- In a gantry mill, two cheeks stand out from a saddle plate and hold the guide blocks of a vertical ram. This rib props a cheek from outside. Each cheek has two.
- Datum: the corner between the saddle plate's front and the cheek's outer face, which are square to each other.
- Along the plate there is room for 121 mm, up to an edge bar. The cheek is 20 thick and ends 202 from the plate.
- The guide blocks' middles lie 136 from the plate, and their screw rows at 86 and 186.
- The cutter's side force is 300 N, 1530 below the lower block. The blocks are 638 apart, so the lower one pushes its cheek sideways with up to 300 x 2168 / 638 = 1.0 kN.
- Milled sizes should hold ±0.3 per metre.
- 80 a year.

A bare cheek would bend noticeably. Taking a strip 200 wide, 1 kN at 136 from the plate moves it by roughly 1020 x 136³ / (3 x 210000 x 200 x 20³ / 12) = 0.03 mm. The ram's lever makes that 0.1 at the cutter, a third of what a metre may be out.

The rib is a triangle of 12 mm S235, cut by laser and welded to plate and cheek.

Along the cheek it is 190 long, so it reaches past the outer screw row at 186. It still ends 12 short of the cheek's edge, where the weld can turn round it.

Along the plate it is 115 long, which leaves 6 to the edge bar.

Both tips are cut blunt at 12, because a sharp point would melt away in welding.

The part in CadQuery (millimetres):

```python
"""Saddle rib."""

import cadquery as cq

SADDLE_RIB = (115, 190, 12)


def rib(long, high, thick):
    """A triangular rib with blunt tips, in the corner between x and z."""
    return (
        cq.Workplane("XZ")
        .polyline([(0, 0), (long, 0), (long, thick), (thick, high), (0, high)])
        .close()
        .extrude(thick / 2, both=True)
    )


result = rib(*SADDLE_RIB)
```
